A buoy's hatch is held shut by a flat tongue that turns on a bolt, with a wing nut on top. This part sits between tongue and hatch. Datum: the bolt's axis on the hatch's outer face, y up.

- Hatch: 20 mm polyethylene, its lower edge at y = −44.
- The M8 bolt comes from inside, with its head on a sealing washer. It must stand firm while the wing nut is turned with one hand.
- Tongue: 4 mm thick, 30 mm wide. Its end goes under a fixed lip that starts at y = −54, with its underside 10 mm above the hatch's face.
- The tightened nut must lever the tongue over an edge of this part. The hatch's seal pushes back with about 100 N at the lip.
- Spray, salt and frequent use.
- One per buoy, 60 a year.

The lip is 10 mm above the hatch and the tongue takes 4 mm of that, so the plate is 6 mm thick. Its lower edge, 32 mm below the bolt, is the fulcrum. The nut presses the tongue down behind that edge, while the lip holds the far end. A tongue rubbing on polyethylene would wear a groove, so the plate is 316 stainless, which also stands the salt.

The M8 hole is tapped. The bolt is screwed home from inside, clamps plate, hatch and sealing washer together, and stands out as a fixed stud. Polyethylene creeps and eases the clamp, and tightening the wing nut tends to unscrew the bolt from the plate, so its thread is set in a thread-locker that is safe on plastics.

The middle is 40 mm wide, 5 mm more than the tongue on each side. Two ears carry countersunk screws at x = ±30, which stop the plate from turning; their heads lie flush, out of the tongue's way. The outline is laser-cut, then the holes are drilled, sunk and tapped.

CAD program (CadQuery, mm):

```python
"""Latch plate. The origin lies on the hatch's outer face, 12 mm below the bolt's axis and midway between the two screws; y is up, z outward."""

import cadquery as cq

LATCH_PIVOT = 12
LATCH_PLATE = (76, 44, 6)
LATCH_SCREW_X = 30
TONGUE_W = 30
SUNK_HOLE = 3.8
LATCH_SINK = 7.3
LATCH_TAP = 8  # the bolt is screwed home in it, and stands out as a stud

tongue = (
    cq.Workplane("XY")
    .box(TONGUE_W + 10, LATCH_PLATE[1] + 8, LATCH_PLATE[2], centered=(True, True, False))
    .edges("|Z")
    .fillet(8)
    .translate((0, 6, 0))
)

plate = (
    cq.Workplane("XY")
    .box(LATCH_PLATE[0], LATCH_PLATE[1] / 2, LATCH_PLATE[2], centered=(True, True, False))
    .edges("|Z")
    .fillet(8)
    .union(tongue)
    .faces(">Z")
    .workplane(origin=(0, 0, LATCH_PLATE[2]))
    .pushPoints([(x, 0) for x in (-LATCH_SCREW_X, LATCH_SCREW_X)])
    .cskHole(SUNK_HOLE, LATCH_SINK, 90)
    .pushPoints([(0, LATCH_PIVOT)])
    .hole(LATCH_TAP)
)

result = plate
```
